- Holds the front bearing of a 1.1 kW, 1,500 r/min motor inside a sealed, dry drive housing.
- Datum: a shoulder in the housing, plus towards the gearbox. The housing's bore is 122 mm from the shoulder on, and 120 mm behind it.
- Bearing 6204 (20 × 47 × 14) must lie from −8 to +6.
- Stator winding: ends at −2, 77 mm inside and 106 mm outside diameter.
- A tubular spigot, 112 mm inside, closes on the part at +12 and holds it there. The gearbox, 88 mm across, starts at +14.
- A 14 mm shaft passes through.
- The rotor weighs about 2 kg and has an air gap of 0.4 mm, so the bearing must run true to the housing.
- Quantity: 60 a year.

With an air gap of only 0.4 mm, concentricity decides how this is made. It is turned from 6061-T6 bar, with the rim and the bearing seat cut in one chucking. The rim is 121.94 mm, 0.06 mm under the housing's bore.

The web is 12 mm thick and fills the space from the shoulder to the spigot. Held between the two, it needs no screws. It also stays 2 mm clear of the winding on one side and of the gearbox on the other.

The bearing is 14 mm wide and starts 8 mm behind the shoulder, so a boss of 61 mm diameter carries the seat back inside the winding's 77 mm bore, with 8 mm of air around it. The seat's floor has a 39 mm hole: it backs the bearing's outer ring only, and lets the shaft through.

The model, in CadQuery:

```python
"""End shield. The housing's shoulder, the brief's datum, lies at z = 200; +z points towards the gearbox."""

import cadquery as cq

SLIP = 0.06  # a spigot is this much under its bore
B6204 = (20, 47, 14)
SHIELD_D, SHIELD_AT, SHIELD_THICK, SHIELD_BEARING = 122, 200, 12, 192

NOSE_TIP = SHIELD_AT + SHIELD_THICK

r, seat, floor = (SHIELD_D - SLIP) / 2, B6204[1] / 2, SHIELD_BEARING + B6204[2]

# Half the section, as (radius, z) points, with its chamfers
half_section = [
    (seat, SHIELD_BEARING + 0.5),
    (seat + 0.5, SHIELD_BEARING),
    (seat + 7 - 1, SHIELD_BEARING),
    (seat + 7, SHIELD_BEARING + 1),
    (seat + 7, SHIELD_AT),
    (r - 0.3, SHIELD_AT),
    (r, SHIELD_AT + 0.3),
    (r, NOSE_TIP - 0.5),
    (r - 0.5, NOSE_TIP),
    (seat - 4, NOSE_TIP),
    (seat - 4, floor),
    (seat, floor),
]
shield = cq.Workplane("XZ").polyline(half_section).close().revolve(360, (0, 0, 0), (0, 1, 0))

result = shield
```
